- Rear half of the skin round a robot's column, in public view.
- Datum: the column's centreline, and the top of the base's tray.
- The front half meets it on the centre plane, where the column is 184 mm wide.
- At the top it slips into an opening in the torso: 187 mm wide, reaching 84.5 mm behind the centre plane, with 10 mm corners. The opening's lower edge is 614 mm up at the centre plane and about 624 mm at the back, and it is free to 642 mm.
- At the foot it must hide the edge of a 164 × 120 mm hole in the tray.
- Inside: a spine 120 × 80 mm with bars 156 mm wide, out to 45 mm behind the centre.
- Four bosses with 22 mm feet and 11.7 mm spigots sit at x ±69 mm, 100 and 560 mm up.
- 50 a year.

Fifty large, shallow shells a year call for vacuum forming: 5 mm ABS sheet over one tool, about 3 mm thick afterwards, then drilled in a jig and painted.

The shell is 83 mm deep, which leaves 1.5 mm to the torso's opening. Its side walls lean in by 1.5° so that it leaves the tool. The top ends at 634 mm, 20 mm inside the torso at the centre plane and about 10 mm at the back, so the raw edge is hidden.

The back corners have a radius of only 9 mm. That keeps the inner face flat out to 81 mm, just enough for the bosses' feet, which reach 80. Four 12 mm holes locate the spigots.

At the bottom the wall flares outward by about 10 mm over the last 22 mm. It stops 0.3 mm above the tray, and 0.3 mm short of the centre plane at the seam with the front half.

The part in build123d (millimetres):

```python
"""Rear column cover. z counts from the floor, with the tray's top at DISH_TOP; y points to the rear."""

import math
from collections import namedtuple
from functools import cache
from build123d import *

PITCH = {2: 0.4, 2.5: 0.45, 3: 0.5, 4: 0.7, 5: 0.8, 6: 1, 8: 1.25, 10: 1.5, 12: 1}
TAP_DRILL = {2: 1.6, 2.5: 2.05, 3: 2.5, 4: 3.3, 5: 4.2, 6: 5, 8: 6.8, 10: 8.5, 12: 11}
Y = Vector(0, 1, 0)
BOTH = (1, -1)  # the robot's left (+x), then its right
WALL, DRAFT, SEAM = 3, 1.5, 0.3
DISH_TOP = 370
COLUMN_W, COLUMN_TOP, COLUMN_FLARE = 184, 1004, (28, 22)  # flare: radius, height
COLUMN_D, COLUMN_R = 166, 9
PANEL_W = 152
PANEL_T = 2
RECESS_Z = 389
SLIT_Z = (391, 408)
SLIT_W, SLIT_R = PANEL_W - 1, 8
POST_X = 69  # of the bosses that carry the column covers and torso shells
COLUMN_POSTS = {-1: (500, 900), 1: (470, 930)}
POST_HOLE, POST_PIP = 12, (4, 0.6)  # a rear boss is located in a hole, a front one in a dimple
CUT, KEEP = Mode.SUBTRACT, Mode.INTERSECT
Bore = namedtuple("Bore", "at along d depth tap blind sink ream", defaults=(False, False, 0, False))


def block(x, y, z, r=0.0, mode=Mode.ADD, on=Plane.XY):
    """A box with its upright edges rounded by r; x, y and z are each (from, to), or a size about zero."""
    (x0, x1), (y0, y1), (z0, z1) = (sorted(v) if isinstance(v, tuple) else (-v / 2, v / 2) for v in (x, y, z))
    with BuildSketch(on.offset(z0)) as plan:
        with Locations(((x0 + x1) / 2, (y0 + y1) / 2)):
            if r:
                RectangleRounded(x1 - x0, y1 - y0, r)
            else:
                Rectangle(x1 - x0, y1 - y0)
    extrude(plan.sketch, z1 - z0, mode=mode)


def prism(outline, z, on=Plane.XY, grow=0.0, mode=Mode.ADD):
    """Extrudes an outline of (u, v) or (u, v, corner radius) from z[0] to z[1] along the plane's normal."""
    with BuildSketch(on.offset(z[0])) as plan:
        with BuildLine():
            Polyline([p[:2] for p in outline], close=True)
        make_face()
        for u, v, radius in (p for p in outline if len(p) > 2):
            fillet(plan.vertices().sort_by_distance((u, v, 0))[0], radius)
        if grow:
            offset(amount=grow, kind=Kind.INTERSECTION)
    extrude(plan.sketch, z[1] - z[0], dir=on.z_dir, mode=mode)


def drill_depth(hole):
    """A blind thread is drilled two pitches deeper than it is tapped, a blind reamed hole 1 deeper."""
    return hole.depth + hole.blind * (2 * PITCH[hole.d] if hole.tap else 1.0 * hole.ream)


def drill_size(hole):
    return TAP_DRILL[hole.d] if hole.tap else round(hole.d - 0.2 * hole.ream, 1)


def drill(holes):
    """Cuts plain, tapped, reamed and countersunk holes; blind ones end in the drill's point."""
    tools = []
    for h in holes:
        r, core, deep = h.d / 2, drill_size(h) / 2, drill_depth(h)
        mouth = [(h.sink / 2 + 0.5, -0.5), (r, h.sink / 2 - r)] if h.sink else [(r, -0.5)]
        floor = [(core, h.depth), (core, deep)] * (deep > h.depth) + [(0, deep + 0.6 * core * h.blind)]
        side = Wire.make_polygon([(u, 0, v) for u, v in [(0, -0.5), *mouth, (r, h.depth), *floor]])
        tools.append(Plane(Vector(h.at), z_dir=h.along) * Solid.revolve(Face(side), 360, Axis.Z))
    add(tools, mode=CUT)


def about(middle, size):
    return middle - size / 2, middle + size / 2


@cache
def column_form(side, inset):
    """Half of the column with its flared foot; the front (-1) has the panel's recess."""
    half, depth, (flare, high) = COLUMN_W / 2, COLUMN_D / 2 + PANEL_T * (side < 0), COLUMN_FLARE
    lean, foot = math.tan(math.radians(DRAFT)), DISH_TOP + high - flare
    back, nose = (half + 60 * lean, -side * 60), (half - depth * lean, side * depth)
    with BuildPart() as column:
        block(250, 250, (foot - 20, foot - inset))
        prism([(*back, 10), (*nose, COLUMN_R), (-nose[0], nose[1], COLUMN_R), (-back[0], back[1], 10)],
              (foot - 10, COLUMN_TOP + 20), grow=-inset)
        fillet(column.edges(Select.NEW), flare + inset)
        fillet(column.edges().group_by(Axis.Z)[-1], 8 - inset)
        if side < 0:
            wider = 0.45 * inset
            with BuildSketch(Plane.XZ.offset(depth - PANEL_T - inset)):
                with Locations((0, RECESS_Z - wider)):
                    RectangleRounded(PANEL_W + 1 + 2 * wider, COLUMN_TOP, 8 + wider, align=(Align.CENTER, Align.MIN))
            extrude(amount=PANEL_T + 2, taper=-57, mode=CUT)
    return column.part


def boss_places(posts, side, depth, x=POST_X):
    return [Vector(i * x, side * depth, z) for z in posts[side] for i in BOTH]


def boss_holes(posts, side, depth):
    """What locates the bosses of a cover whose outside lies at depth."""
    if side > 0:
        return [Bore(p, -Y, POST_HOLE, WALL + 1) for p in boss_places(posts, side, depth)]
    return [Bore(p, -Y, *POST_PIP, blind=True) for p in boss_places(posts, side, depth - WALL)]


side = 1

with BuildPart() as cover:
    add(column_form(side, 0))
    block(2 * COLUMN_W, (side * SEAM, side * COLUMN_D), (DISH_TOP + SEAM, COLUMN_TOP), mode=KEEP)
    add(column_form(side, WALL), mode=CUT)
    if side < 0:
        block(SLIT_W, SLIT_Z, about(COLUMN_D / 2, 20), SLIT_R, CUT, Plane.XZ)  # the air slit runs up round the panel's corners
    drill(boss_holes(COLUMN_POSTS, side, COLUMN_D / 2))

result = cover.part
```
